This is the left wall of a small wooden drawer that slides on its lower edge. Depths are from the inner face of the drawer's front, heights from the running face. The front is 15 mm thick and can be slotted 6 mm deep. The drawer's back, 15 mm thick and 130 mm high, begins at 345 mm and enters the wall by 6 mm. A 4 mm bottom lies 10 mm up and reaches 5.5 mm past the wall's inner face.

A guide lip stands 13 mm outside that inner face. The surface above is at 135 mm, and the cabinet's back at 388 mm. Open by 240 mm, with someone leaning on the handle, the wall bears 350 N at the runner's front and about 215 N on its top near the tail. The drawer must slip back in easily. We need 2,400 a year.

Plywood 12 mm thick leaves 1 mm of play at the guide lip and keeps 6 mm behind the housing and groove. The board is 133 mm high, which gives 2 mm above. The lean bends it with 215 N × 136 mm, under 1 MPa in so deep a board.

Its length is 390 mm: 6 mm enters the front, and 24 mm runs on past the back. This tail keeps more of the drawer under the surface above when open, which lowers the lifting force. It still clears the cabinet's back by 4 mm.

The housing for the drawer's back is 15.2 mm wide and the bottom's groove 4.2 mm, with 0.2 mm for glue. The groove ends inside the housing, so it doesn't show at the tail. The tail's outer face and both edges taper by 5 mm over the last 8 mm, to find the runner.

CAD program (OpenSCAD, mm):

```openscad
/*
Left drawer side.

It lies flat, with its inner face up at z = 0 and its running face at y = 0.
x runs toward the tail from the middle of the length, so the inner face of
the drawer's front is at x = -189.
*/

$fn = 96;

PLAY = 0.2;  // in glued joints
END_T = 15;
WALL_T = 12;
FLOOR_T = 4;
HOUSING = 6;
INNER_D = 345;
INNER_H = 119;
FLOOR_Z = 10;
BOX_H = FLOOR_Z + FLOOR_T + INNER_H;
TAIL = 24;  // the sides run on past the back, which is housed in them
LEAD = 5;  // the tails taper to find the runners
LEAD_L = 8;
WALL_L = HOUSING + INNER_D + END_T + TAIL;
GROOVE_W = FLOOR_T + PLAY;

REAR_HOUSING_X = (WALL_L - END_T) / 2 - TAIL;
SIDE_GROOVE = WALL_L - TAIL - END_T / 2;  // from the front end into the back's housing
side = -1;

front = side * WALL_L / 2;
tip = -front;
lead = tip + side * LEAD_L;

eps = 0.01;  // overlap of cutters past the faces they open

// The board's face outline, tapered at both edges of the tail
module wall() {
    translate([0, 0, -WALL_T])
        linear_extrude(WALL_T)
            polygon([
                [front, 0],
                [lead, 0],
                [tip, LEAD],
                [tip, BOX_H - LEAD],
                [lead, BOX_H],
                [front, BOX_H]
            ]);
}

// The tail also tapers on its outer face
module profile() {
    translate([0, BOX_H, 0])
        rotate([90, 0, 0])
            linear_extrude(BOX_H)
                polygon([
                    [front, -WALL_T],
                    [lead, -WALL_T],
                    [tip, -WALL_T + LEAD],
                    [tip, 0],
                    [front, 0]
                ]);
}

module rear_housing() {
    translate([-side * REAR_HOUSING_X, BOX_H / 2, -HOUSING])
        linear_extrude(HOUSING + eps)
            square([END_T + PLAY, BOX_H + 2 * eps], center = true);
}

module floor_groove() {
    translate([side * (WALL_L - SIDE_GROOVE + eps) / 2, FLOOR_Z + FLOOR_T / 2, -HOUSING])
        linear_extrude(HOUSING + eps)
            square([SIDE_GROOVE + eps, GROOVE_W], center = true);
}

difference() {
    intersection() {
        wall();
        profile();
    }
    rear_housing();
    floor_groove();
}
```
